On one side of a robot's wrist, three spur gears carry the twist drive from the bend axis to the tool axis. Their housing is also the fork's second cheek.

Datum: bend axis at x = 0, y outward from the arm's middle.

- Fork: flat face at y = 72, with M6 threads at x = 91 and 111, z = ±35, and 6 mm dowels at x = 101, z = ±27.
- Bearing on the head's trunnion at x = 0: 65 mm outside, y = 72 to 79. It must slide endways. A rubber seal, 72 mm across, rubs on the face round it.
- Gears: 48 mm across, at x = 0, 45 and 90, from y = 88 to 102 for the outer two and to 104 for the middle one. The outer two sit on shafts that come through from inside, are 25 mm thick there and end at y = 105; the middle one needs a 12 mm pin.
- Bearing of the fork's shaft at x = 90: 37 mm outside, its end 0.2 mm inside the fork's face. The case must keep it in.
- Bearing load: 1.1 kN.
- Grease inside, paint mist outside; low mass matters.
- 100 a year.

Low mass and an open pocket shape point to aluminium. A356 is sand cast without cores: the gear room opens outward, and everything else draws from the two mould halves with 1.5° to 2° of draft. At this number a die would not pay.

The case is 174 × 90 mm and 34 mm deep. The pocket follows the gears with about 3 mm round their tips. The floor is 13 mm thick at the pin and 5 mm behind the bearing. Both shaft holes, at 33.5 mm, clear the shafts, and the one at x = 90 leaves 1.75 mm of face over the rim of the fork's 37 mm bearing. The outer face, at y = 106, takes a flat lid on six M5 screws.

Only the tool end is bolted to the fork, so the 1.1 kN reaches the screws over about 100 mm, a moment of 110 N m. The floor and side walls, 90 mm across in that direction, take it at a few MPa.

The bearing's bore has 0.02 mm of play and 2 mm of spare depth, so the ring slides. Dowel holes fix the gear centres, and both faces are milled.

CAD program (build123d, mm):

```python
"""Gear case."""

import math
from collections import namedtuple
from build123d import *

Bolts = namedtuple("Bolts", "m length grip points")  # cap screws; grip lies between the head and the joint face
Seat = namedtuple("Seat", "floor d height boss fit band", defaults=(0, False, None))  # a round machined cut that rises from its floor
Bearing = namedtuple("Bearing", "bore outside width")
FORE = (1, 0, 0)
AFT = (-1, 0, 0)
LEFT = (0, 1, 0)
RIGHT = (0, -1, 0)
UP = (0, 0, 1)


def facing(way, x=0, y=0, z=0):
    """The plane through (x, y, z) that looks that way."""
    return Plane((x, y, z), x_dir=UP if way[0] else FORE, z_dir=way)


PITCH = {3: 0.5, 4: 0.7, 5: 0.8, 6: 1, 8: 1.25, 10: 1.5, 12: 1.75, 16: 2, 20: 2.5}
CLEARANCE = {3: 3.4, 4: 4.5, 5: 5.5, 6: 6.6, 8: 9, 10: 11, 12: 13.5, 16: 17.5, 20: 22}
SINK = {3: 6.5, 4: 8, 5: 10, 6: 11, 8: 15, 10: 18, 12: 20, 16: 26, 20: 36}
B6001 = Bearing(12, 28, 8)
B6810 = Bearing(50, 65, 7)
DRAFT = 1.5
STOCK = 3
GATE = 26
LEAD_IN = 0.5
FLOAT = 0.02
DOWEL_HOLE = 9
DOWEL_SLIDE = 6.03
CHEEK_Y = 72
CROSS_WAY = 33.5
CASE_MODULE = 1.5
CASE_TEETH = 30
CASE_STEP = CASE_MODULE * CASE_TEETH
CASE_X, CASE_W, CASE_R, CASE_TOP, CASE_FLOOR, CASE_ROOM = (-42, 132), 90, 24, 106, 86, 54
CASE_LID_T, CASE_GATE = 4, facing(AFT, CASE_X[0] - 2, CASE_FLOOR - 0.5)
CASE_BOLTS = Bolts(6, 40, 27, [(x, y) for x in (91, 111) for y in (-35, 35)])
CASE_DOWELS = [(101, 27), (101, -27)]
CASE_LID_BOLTS = Bolts(5, 12, CASE_LID_T, [(x, side * y) for x, y in [(-27, 24), (45, 36), (122, 19)] for side in (1, -1)])
CASE_SEATS = [
    Seat(facing(RIGHT, CASE_STEP, CHEEK_Y), 200, 4),
    Seat(facing(RIGHT, y=CHEEK_Y + B6810.width + 2), B6810.outside + FLOAT, B6810.width + 2, fit=True, band="JS6"),  # the bearing's outer ring slides endways in it
    Seat(facing(RIGHT, y=CASE_FLOOR + 1), CROSS_WAY, 10),
    Seat(facing(RIGHT, 2 * CASE_STEP, CASE_FLOOR + 1), CROSS_WAY, 19),
    Seat(facing(LEFT, CASE_STEP, CASE_TOP), 200, 4),
    Seat(facing(LEFT, CASE_STEP, CASE_FLOOR - 1), 26, 2),
]


def outline(points, plane=Plane.XY):
    """A polygon; a third number rounds that corner."""
    area = sum(a[0] * b[1] - a[1] * b[0] for a, b in zip(points, [*points[1:], points[0]]))
    with BuildSketch(plane) as sketch:
        Polygon(*[p[:2] for p in points][::1 if area > 0 else -1], align=None)
        for x, y, radius in (p for p in points if len(p) == 3):
            fillet(sketch.vertices().sort_by_distance((x, y, 0))[0], radius)
    return sketch.sketch


def discs(d, plane=Plane.XY, points=((0, 0),)):
    with BuildSketch(plane) as sketch:
        with Locations(*points):
            Circle(d / 2)
    return sketch.sketch


def oblong(x, y, radius=0, plane=Plane.XY, points=((0, 0),)):
    with BuildSketch(plane) as sketch:
        with Locations(*points):
            RectangleRounded(x, y, radius) if radius else Rectangle(x, y)
    return sketch.sketch


def spin(profile, plane=Plane.XY, mode=Mode.ADD):
    """Revolves (radius, height) points about the plane's normal."""
    revolve(outline(profile, Plane(plane.origin, plane.x_dir, -plane.y_dir)), Axis(plane.origin, plane.z_dir), mode=mode)


def drafted(sketch, ahead, behind, mode=Mode.ADD):
    """A prism, or a pocket, with draft to both sides of the parting."""
    taper = DRAFT if mode == Mode.ADD else -DRAFT
    extrude(sketch, ahead, taper=taper, mode=mode)
    extrude([-face for face in sketch.faces()][0], behind, taper=taper, mode=mode)


def gate_pad(gate, pull, size=GATE):
    """The boss at the parting that the runner is milled from."""
    drafted(oblong(12, size + 8, 0, Plane(gate.origin, gate.z_dir, pull), [(-4, 0)]), size / 2 + 1, size / 2 + 1)


def sink(sketch, depth):
    extrude(sketch, -depth, mode=Mode.SUBTRACT)


def thread_depth(bolts):
    return math.ceil(bolts.length - bolts.grip + 1.5 * PITCH[bolts.m])


def tap(face, bolts, through=0):
    """Tapped holes under a joint face."""
    sink(discs(bolts.m, face, bolts.points), through or thread_depth(bolts))
    if not through:
        sink(discs(round(bolts.m - PITCH[bolts.m], 1), face, bolts.points), thread_depth(bolts) + 2 * PITCH[bolts.m])


def drill(face, bolts, counterbore=0, d=0):
    """Clearance holes above a joint face, with counterbores or spot faces of that height."""
    extrude(discs(CLEARANCE[bolts.m], face, bolts.points), bolts.grip, mode=Mode.SUBTRACT)
    if counterbore:
        extrude(discs(d or SINK[bolts.m], face.offset(bolts.grip), bolts.points), counterbore, mode=Mode.SUBTRACT)


def machine(seats):
    """Cuts the seats; those that fit get a lead-in."""
    for floor, d, high, boss, fit, _ in seats:
        inner = [(boss / 2 - LEAD_IN, high), (boss / 2, high - LEAD_IN)] if fit and boss else [(boss / 2, high)]
        outer = [(d / 2, high - LEAD_IN), (d / 2 + LEAD_IN, high)] if fit and not boss else [(d / 2, high)]
        spin([(boss / 2, 0), (d / 2, 0), *outer, *inner], floor, Mode.SUBTRACT)


def gear_case_body():
    top, parting = facing(RIGHT, CASE_STEP, CASE_TOP + STOCK), facing(LEFT, CASE_STEP, CASE_GATE.origin.Y)
    with BuildPart() as case:
        drafted(oblong(CASE_X[1] - CASE_X[0] + 1, CASE_W + 1, CASE_R, parting), CASE_TOP + STOCK - parting.origin.Y, parting.origin.Y - CHEEK_Y + STOCK)
        with BuildSketch(top):
            SlotCenterToCenter(2 * CASE_STEP, CASE_ROOM + 1)
        extrude(amount=CASE_TOP + STOCK - CASE_FLOOR, taper=2, mode=Mode.SUBTRACT)
        fillet(case.edges().filter_by_position(Axis.Y, CASE_FLOOR - 0.1, CASE_FLOOR + 0.1), 2)
        gate_pad(CASE_GATE, LEFT)
    return case.part


with BuildPart() as case:
    add(gear_case_body())
    split(bisect_by=CASE_GATE, keep=Keep.BOTTOM)
    machine(CASE_SEATS)
    drill(facing(LEFT, y=CHEEK_Y), CASE_BOLTS, 20)
    tap(facing(LEFT, y=CASE_TOP), CASE_LID_BOLTS)
    sink(discs(DOWEL_SLIDE, facing(RIGHT, y=CHEEK_Y), CASE_DOWELS), DOWEL_HOLE)
    sink(discs(B6001.bore, facing(RIGHT, CASE_STEP, CHEEK_Y)), CASE_FLOOR - CHEEK_Y)

result = case.part
```
